This piece closes the front end of the right-hand drive housing on a pipe inspection robot and ties the housing's two walls together there. Measure x from the robot's centre plane, y rearward from the inner wall's front face and z up from the side rail's underside: the opening runs from x 39 to 130 and up to the top plate's underside at z 107.7; the inner wall has M5 threads at x 64.5, z 20.2 and 85.2; the rail starts at y 2.7, and M5 threads are reached through its underside at y 12.7, x 53 and 84. Up to 5 mm is free below the rail, the place is wet and gritty with knocks from loose stones, and ten are needed a year.

The threads lie in two faces at right angles, so one L-shaped sheet reaches both. A flat plate would leave the rail's end untied. I cut it by laser from 2.28 mm 5052 aluminium and bend it once; it resists wet without paint.

The face is 91 mm wide and 110 mm high and fills the opening. The lip ends 24 mm behind the front face, which leaves 9 mm from its screw centres to the edge. Its 2.28 mm thickness stays within the 5 mm allowed below.

The bend's inside radius is 2.5 mm. The rail starts 2.7 mm back, so it clears the curve by 0.2 mm and the lip lies flat. This leaves a 2.7 mm slit up the rail's outer wall, which keeps out larger stones but not water or fine grit; the housing isn't sealed, and has drains in its floor. Four 5.5 mm holes give the M5 screws play for bending errors. The lip's free corners are rounded to 3 mm.

CAD program (build123d, mm):

```python
"""Right front plate; x from the robot's centre plane, y rearward from the plate's outer face, z up from its underside.

y and z therefore read 2.28 mm more here than in the brief.
"""

from build123d import *

MEDIUM, MEDIUM_R = 2.28, 2.5
CLEAR = {2: 2.4, 2.5: 2.9, 3: 3.4, 4: 4.5, 5: 5.5, 6: 6.6, 8: 9}  # clearance holes
CLINCH = {3: (4.2, 6.3, 1.5), 4: (5.4, 7.9, 2), 5: (6.4, 8.7, 2)}  # shank, body, height
HALF = 130  # half the chassis' width
END = 240  # half its length
CHANNEL = 39  # half the open centre channel
UNDERSIDE = 84
CHASSIS_H = 110
TOP_Z = UNDERSIDE + CHASSIS_H
PLATE_LIP = 24
INNER_X = 53
UNDER_X = 84
FACE_X = 64.5
FACE_ZS = (UNDERSIDE + 22.5, TOP_Z - 22.5)
UNDER_Y = END - 15
EYE_Z = UNDERSIDE + 46  # recovery eye
HATCH, HATCH_Z = (68, 38), UNDERSIDE + 83  # the fingers' way to the battery's plug
TETHER_Z = UNDERSIDE + 4
TETHER_HOLE = (30, 19)


def circles(points, d, plane=Plane.XY):
    with BuildSketch(plane) as sketch:
        with Locations(*points):
            Circle(d / 2)
    return sketch.sketch


def rectangles(points, w, h, r=0, plane=Plane.XY):
    with BuildSketch(plane) as sketch:
        with Locations(*points):
            RectangleRounded(w, h, r) if r else Rectangle(w, h)
    return sketch.sketch


def folded(outer, t, r, plane):
    """Section of a sheet that follows the outer corners, turning left by a right angle at each."""
    points = [Vector(*p) for p in outer]
    normals = [(b - a).normalized().rotate(Axis.Z, 90) for a, b in zip(points, points[1:])]
    shifts = [normals[0], *(a + b for a, b in zip(normals, normals[1:])), normals[-1]]
    inner = [p + shift * t for p, shift in zip(points, shifts)]
    with BuildSketch(plane) as sketch:
        Polygon(*points, *reversed(inner), align=None)
        for corners, radius in ((inner[1:-1], r), (points[1:-1], r + t)):
            fillet([v for v in sketch.vertices() if any((Vector(v) - c).length < 0.01 for c in corners)], radius)
    return sketch.sketch


def mirrored(points):
    return [(side * x, y) for side in (1, -1) for x, y in points]


def across(y):
    """The plane of x and z at y; its normal points to the nose."""
    return Plane.XZ.offset(-y)


def along(x):
    """The plane of y and z at x."""
    return Plane.YZ.offset(x)


def cut(sketch, depth):
    extrude(sketch, amount=depth, mode=Mode.SUBTRACT)


def round_corners(part, axis, points, r):
    """Rounds the edges along the axis that pass through the points."""
    fillet([e for e in part.edges().filter_by(axis) if any(e.distance_to(p) < 0.01 for p in points)], r)


TETHER_HOLES = [(x, TETHER_Z + z) for x, z in mirrored([TETHER_HOLE])]
x0 = CHANNEL
x1 = HALF
sides = [1]
rear = False  # recovery eye, hatch and tether holes belong to the robot's rear panel, not to this plate

with BuildPart() as plate:
    extrude(folded([(0, CHASSIS_H), (0, 0), (PLATE_LIP, 0)], MEDIUM, MEDIUM_R, along(x0)), amount=x1 - x0)
    round_corners(plate, Axis.Z, [(x, PLATE_LIP, 1) for x in (x0, x1)], 3)
    cut(circles([(s * FACE_X, z - UNDERSIDE) for s in sides for z in FACE_ZS], CLEAR[5], across(0)), -MEDIUM)
    cut(circles([(s * x, END - UNDER_Y) for s in sides for x in (INNER_X, UNDER_X)], CLEAR[5]), MEDIUM)
    if rear:
        cut(circles([(0, EYE_Z - UNDERSIDE)], CLEAR[8], across(0)), -MEDIUM)
        cut(rectangles([(0, HATCH_Z - UNDERSIDE)], *HATCH, 8, across(0)), -MEDIUM)
        cut(circles([(x, z - UNDERSIDE) for x, z in TETHER_HOLES], CLINCH[5][0], across(0)), -MEDIUM)

result = plate.part
```
